Needed: the pinion on the motor that turns a robot vacuum's brush roller, 300,000 a year. Heights are measured from the inside of the gearbox floor.

- Motor shaft: steel, 2.3 mm in diameter, knurled, ending at 10.5 mm.
- It drives an acetal wheel of 46 teeth, module 0.8, 20° pressure angle, whose axis is 23.2 mm away and whose teeth stand from 6 to 9.8 mm.
- The gearbox cover closes the space at 10.8 mm.
- 9,500 rpm, 9 mN m in steady running and 25 mN m when hair jams the roller.
- It must stay on the shaft for the life of the robot with no added fastener. Greased, indoors.

From the centre distance, 2 x 23.2 / 0.8 − 46 leaves 12 teeth. With the roller jammed they carry 25 / 4.8 = 5.2 N, which over 3.8 mm of face is about 7 MPa at the root. Acetal is ample, and a moulding needs no tooth cutting.

The bore is 2.25 mm, 0.05 under the shaft, so the knurl bites when the pinion is pressed on. About 2.7 mm of material between bore and tooth root carries the hoop stress. A 0.3 mm chamfer at the lower mouth guides the shaft in.

The teeth run from 4.8 to 10.3 mm. They overlap the wheel at both ends, so a small error in pressing depth costs no face width, and 0.5 mm stays free under the cover. All teeth are formed in one half of the mould, with a pin gate on the end face.

CAD program (CadQuery, mm):

```python
"""Roller pinion."""

import math
import cadquery as cq


def polar(radius, angle):
    return radius * math.cos(math.radians(angle)), radius * math.sin(math.radians(angle))


ROLLER_STAGES = ((0.8, 12, 46), (0.8, 12, 25))
BACKLASH = 0.14
MOTOR_SHAFT = 2.3


def teeth(module, count, z):
    """Involute spur teeth, 20 degrees; the first points along +x."""
    pitch = module * count / 2
    base, tip, root = pitch * math.cos(math.radians(20)), pitch + module, pitch - 1.25 * module

    def half(r):
        involute = lambda a: math.tan(a) - a
        return math.degrees((math.pi * module - BACKLASH) / 4 / pitch + involute(math.radians(20)) - involute(math.acos(min(base / r, 1))))

    def at(r, side, tooth):
        return polar(r, 360 * tooth / count + side * half(r))

    start = max(base, root)
    middle = (start + tip) / 2
    outline = cq.Workplane("XY", origin=(0, 0, z)).moveTo(*at(root, -1, 0))
    for k in range(count):
        if k:
            outline = outline.lineTo(*at(root, -1, k))
        if root < base:
            outline = outline.lineTo(*at(start, -1, k))
        outline = (
            outline.threePointArc(at(middle, -1, k), at(tip, -1, k))
            .lineTo(*at(tip, 1, k))
            .threePointArc(at(middle, 1, k), at(start, 1, k))
        )
        if root < base:
            outline = outline.lineTo(*at(root, 1, k))
    return outline.close()


stage = ROLLER_STAGES[0]
z0 = 4.8
z1 = 10.3

pinion = (
    teeth(*stage[:2], z0)
    .moveTo(0, 0)
    .circle((MOTOR_SHAFT - 0.05) / 2)
    .extrude(z1 - z0)
)

# Lead-in at the lower mouth of the bore
pinion = pinion.edges(cq.selectors.NearestToPointSelector((0, 0, z0))).chamfer(0.3)

result = pinion
```
